Ten air valves, 3 kg together, are to be piped on the bench and go into their cabinet as one unit, 120 a year. The cabinet is 284 x 384 mm inside. The lock's keeper stands 12 mm in from its right wall at mid-height, and a conduit gland 9.5 mm up from its floor; one more valve is screwed to the right wall once your piece is in. Four M8 screws on a 170 x 250 mm pattern hold your piece on 16 mm spacers. Its centre is the datum, x across, y up. A 12 mm hose comes through at (0, 15) in a grommet for a 20 mm hole.

Each valve takes two M5 screws from behind. Side by side, centre and pitch: (0, 128) 116; (98, 88) 30; (-42, -138) 46; (-50, 15) 32; (-50, -65) 32. One above the other: (108, 30) 46; (-114, 0) 126; (48, -8) 46; (35, -115) 42; (100, -48) 26.

This is a flat plate with holes, so it is laser cut in one step and nothing follows. Galvanised sheet needs no paint, which suits a piece that stays inside a cabinet.

It measures 256 x 360 mm. That leaves 14 mm at the sides and 12 mm at top and bottom. It clears the keeper by 2 mm and the gland by 2.5 mm, enough to pass it straight in with its valves on, and it still reaches under the outermost valve, whose body ends at x = -127. The corners have 8 mm radii, so they do not catch hoses.

Two millimetres is stiff enough for 3 kg held at four points. The valves' screws go in from behind, and the 16 mm spacers leave room for their heads. Holes are 5.5 mm for M5 and 9 mm for M8, so nothing needs a thread, and the hose's hole is 20 mm to suit its grommet.

The part in FreeCAD (millimetres):

```python
"""Valve plate."""

import FreeCAD as App
import Part
from FreeCAD import Vector

CLEAR = {4: 4.5, 5: 5.5, 6: 6.6, 8: 9, 10: 11, 12: 13.5, 16: 17.5, 20: 22}
GROMMET_HOLE = 20
BOX_SCREW_PITCH = (170, 250)
VALVE_PLATE = (256, 360)
VALVE_PLATE_T = 2
AIR_ENTRY_Y = 15


class Valve:
    """A bought valve, screwed from behind."""

    def __init__(self, bought, size, at):
        self.bought = bought
        self.size = size
        self.at = at


AIR_SET = Valve("air service unit G3/8: lockout valve, filter regulator, mist separator, 1 MPa", (140, 44, 40), (0, 128))
CHECK_VALVE = Valve("check valve G3/8", (26, 70, 26), (108, 30))
MANIFOLD = Valve("air manifold G3/8, five outlets", (26, 150, 26), (-114, 0))
PILOT_REGULATOR = Valve("pilot regulator G1/8, 0.01 to 0.8 MPa, with gauge", (56, 36, 36), (0, 0))
PILOT_REGULATORS_AT = ((-50, 15), (-50, -65))
SELECTOR = Valve("double-piloted 3/2 memory valve G1/8, reset dominant, with shuttle valve and outlet throttle", (30, 70, 28), (48, -8))
MAIN_REGULATOR = Valve("air-piloted precision regulator G1/2, relieving, 0.01 to 0.8 MPa", (66, 66, 34), (35, -115))
LOAD_VALVE = Valve("pressure-switched 5/2 valve M5, 0.1 to 0.6 MPa, adjustable", (30, 50, 24), (100, -48))
LOWERING_VALVE = Valve("air-piloted 3/2 valve G1/2, normally open, with exhaust throttle", (54, 30, 26), (98, 88))
BRAKE_VALVE = Valve("air-piloted 5/2 brake valve G1/8, spring return, on a sub-base with AND valve and inlet check valve", (70, 44, 28), (-42, -138))


def square(x_pitch, y_pitch):
    return [Vector(i * x_pitch / 2, j * y_pitch / 2, 0) for i in (-1, 1) for j in (-1, 1)]


BOX_SCREWS = square(*BOX_SCREW_PITCH)


def valve_screws(valve):
    wide, high, _ = valve.size
    if wide > high:
        return [Vector(i * (wide - 24) / 2, 0, 0) for i in (-1, 1)]
    return [Vector(0, i * (high - 24) / 2, 0) for i in (-1, 1)]


PLATE_VALVES = [(v, Vector(*v.at, 0)) for v in (AIR_SET, CHECK_VALVE, MANIFOLD, SELECTOR, MAIN_REGULATOR, LOAD_VALVE, LOWERING_VALVE, BRAKE_VALVE)]
PLATE_VALVES += [(PILOT_REGULATOR, Vector(*at, 0)) for at in PILOT_REGULATORS_AT]


def holes(places, diameter):
    return [Part.makeCylinder(diameter / 2, VALVE_PLATE_T + 2, place + Vector(0, 0, -1)) for place in places]


wide, high = VALVE_PLATE
plate = Part.makeBox(wide, high, VALVE_PLATE_T, Vector(-wide / 2, -high / 2, 0))
plate = plate.makeFillet(8, [e for e in plate.Edges if e.BoundBox.ZLength > VALVE_PLATE_T / 2])

cutters = holes(BOX_SCREWS, CLEAR[8])
cutters += holes([Vector(0, AIR_ENTRY_Y, 0)], GROMMET_HOLE)
for valve, place in PLATE_VALVES:
    cutters += holes([place + screw for screw in valve_screws(valve)], CLEAR[5])

result = plate.cut(cutters)
Part.show(result)
```
